Holds the electronics under a camera turret that turns to and fro at up to 234 degrees a second. Positions are x, y in mm from its axis.
- Hangs on five M4 standoffs at (±72, ±105) and (118, -18).
- Centre: a slip ring with three M4 holes on a 35 mm circle; its 7.8 mm rotor passes down.
- Three recorders, 76 by 52 mm, lie on top at (0, -102), (-102, 0) and (0, 102), long sides outward. M3 threads in their bases, 56 mm apart. Fingers must grasp cards at their outer faces, at (-15, -128), (-128, 15) and (15, 128).
- Circuit board, M3 holes at x 35 and 101, y ±50, to stand clear of the tray.
- A motor reaches in to x = 132 and its pinion to x = 128; both come out downward with the tray in place.
- The motor's lead comes up near (114, 50).
- Load under 1 kg. Five a year.

The recorders' outer corners lie 133.5 mm from the axis, so a disc of 270 mm just carries them. I cut it off straight at x = 126, and the pinion then passes down with 2 mm to spare.

At each card slot, a 20 mm round notch bites into the edge, so a finger and thumb can close on the card from above and below.

The sheet is 3.04 mm 5052, laser-cut flat. With less than 1 kg on five standoffs strength isn't in question, and the thickness gives self-clinching parts a good hold. Those serve the slip ring (5.4 mm holes) and the board (4.2 mm holes), which are then screwed from above; their holes are drilled to size. Recorders and standoffs take screws from below through clearance holes. The rotor gets a 10 mm hole, and the motor's lead a 9 mm one for a grommet. Black anodising keeps stray light down under the cameras.

The part in build123d (millimetres):

```python
"""Turret tray. Its top face is z = 0."""

import math
from build123d import *

GAUGE_11 = 3.04
PLATE_1_4 = 6.35
CLEAR = {2: 2.4, 3: 3.4, 4: 4.5, 5: 5.5}  # clearance holes, ISO 273 medium
CLINCH_HOLE = {3: 4.2, 4: 5.4}
HANGING = (Align.CENTER, Align.CENTER, Align.MAX)


def polar(radius, angle):
    return radius * math.cos(math.radians(angle)), radius * math.sin(math.radians(angle))


def bolt_circle(radius, count, start=0):
    return [polar(radius, start + 360 * k / count) for k in range(count)]


def four_ways(x, y):
    return [(x, y), (-x, y), (-x, -y), (x, -y)]


DECK_Z = 356
DECK_T = PLATE_1_4
DECK_UNDER = DECK_Z - DECK_T
CABLE_HOLE = 9
HANGERS, HANGER_L = four_ways(72, 105) + [(118, -18)], 50
TRAY_T, TRAY_D, TRAY_FLAT = GAUGE_11, 270, 126  # the motor and its pinion come out past the flat
TRAY_Z = DECK_UNDER - HANGER_L  # top face
TRAY_CABLE_HOLE = (114, 50)
ROTOR_HOLE = 10
SLIP_SCREWS = bolt_circle(17.5, 3, 60)
RECORDER, RECORDER_SPAN, RECORDER_R, RECORDER_TURNS = (76, 52, 20), 56, 102, (0, -90, 180)
CARD_X, FINGER_R = -15, 10  # the card slot, and the notch in the tray beneath it
CONTROL_AT = (68, 0)
CONTROL_HOLES = four_ways(33, 50)


def shifted(points, by):
    return [(x + by[0], y + by[1]) for x, y in points]


def flat_places(place, points):
    """Where points of a placed piece lie in plan."""
    return [tuple((place * Pos(*point)).position)[:2] for point in points]


RECORDER_PLACES = [Rot(0, 0, turn) * Pos(0, -RECORDER_R, TRAY_Z) for turn in RECORDER_TURNS]
RECORDER_FEET = [(-RECORDER_SPAN / 2, 0), (RECORDER_SPAN / 2, 0)]
RECORDER_SCREWS = [at for place in RECORDER_PLACES for at in flat_places(place, RECORDER_FEET)]
FINGER_NOTCHES = [at for place in RECORDER_PLACES for at in flat_places(place, [(CARD_X, -RECORDER[1] / 2 - FINGER_R)])]

with BuildPart() as tray:
    Cylinder(TRAY_D / 2, TRAY_T, align=HANGING)
    split(bisect_by=Plane.YZ.offset(TRAY_FLAT), keep=Keep.BOTTOM)
    for places, size in (([(0, 0)], ROTOR_HOLE), ([TRAY_CABLE_HOLE], CABLE_HOLE), (HANGERS, CLEAR[4]), (RECORDER_SCREWS, CLEAR[3]), (FINGER_NOTCHES, 2 * FINGER_R),
                         (SLIP_SCREWS, CLINCH_HOLE[4]), (shifted(CONTROL_HOLES, CONTROL_AT), CLINCH_HOLE[3])):
        with Locations(*places):
            Hole(size / 2)

result = tray.part
```
